Clean air leaves a roof fan through a short duct with a two-blade damper. This part is the duct's upper half; the lower half meets it at mid-height.

- The whole duct is 500 mm wide and 280 high inside. A flat plate closes off each end round the opening, and both can be welded to.
- The upper blade's shaft lies across the duct, 70 mm above mid-height. It turns in two plastic bushes that clip into 19 mm holes and grip 3 mm.
- The open blade reaches 68 mm to each side of the shaft and must stay inside the duct.
- A boss with a 16 mm spigot, for the bolt that clamps the damper's lever, stands on the rear wall. It is level with the shaft and 45 mm nearer the fan.
- With the damper shut, the fan can build up 4.7 kPa.
- Indoors, with traces of oil. 60 a year.

Half a rectangular duct is a channel, which takes one blank and two folds. A closed duct would be hard to fold.

The wall is 3 mm S235, since the bushes grip that. It is also stiff enough: between the end plates, 206 mm apart, 4.7 kPa causes 0.0047 x 206² / 8 = 25 N mm per mm, or 6 x 25 / 3² = 17 N/mm².

The channel is 506 mm wide outside, and its legs reach 143 down to the joint. The shaft's holes lie half way along its 206 mm, so 35 mm remain beyond the open blade at each end. They are cut in the flat blank, opposite each other, and line up once the legs are folded.

The rear leg has one more hole, 16.2 mm, which places the boss for welding at the right distance from the shaft. The bush seats are plugged for powder coating, so that the clips still fit.

CAD program (CadQuery, mm):

```python
"""Upper outlet, drawn upside down: -y is up, and y = 0 is the duct's mid-height. z = 0 is the end at the fan, and the rear wall is at +x."""

import cadquery as cq

WELD_PLAY = 0.2  # of a spigot or tab in the hole that places it for welding
WALL = 3
OUTLET_W = 500
OUTLET_H = 280
OUTLET_L = 206
DAMPER_PITCH = OUTLET_H / 2
DAMPER_BUSH_D = 19
DAMPER_WALL = OUTLET_W / 2 + WALL
QUADRANT_R = 45
QUADRANT_SPIGOT = 16


def half_block(w, length, h, r):
    """Half of a block of this size, with its upright edges rounded."""
    return (
        cq.Workplane("XY", origin=(0, -length / 2, 0))
        .box(w, length / 2, h, centered=(True, False, False))
        .edges("|Z and <Y")
        .fillet(r)
    )


def half_frame(w, length, h, t):
    """One of two channels that butt to a frame of this outside size."""
    return half_block(w, length, h, 2 * t).cut(half_block(w - 2 * t, length - 2 * t, h, t))


def make_lower_outlet():
    """Half of the outlet duct, with the bearings of one damper shaft."""
    bearings = (
        cq.Workplane("YZ", origin=(0, -DAMPER_PITCH / 2, OUTLET_L / 2))
        .circle(DAMPER_BUSH_D / 2)
        .extrude(OUTLET_W, both=True)
    )
    return half_frame(OUTLET_W + 2 * WALL, OUTLET_H + 2 * WALL, OUTLET_L, WALL).cut(bearings)


spigot_hole = (
    cq.Workplane("YZ", origin=(DAMPER_WALL, -DAMPER_PITCH / 2, OUTLET_L / 2 - QUADRANT_R))
    .circle((QUADRANT_SPIGOT + WELD_PLAY) / 2)
    .extrude(-WALL)
)

result = make_lower_outlet().cut(spigot_hole)
```
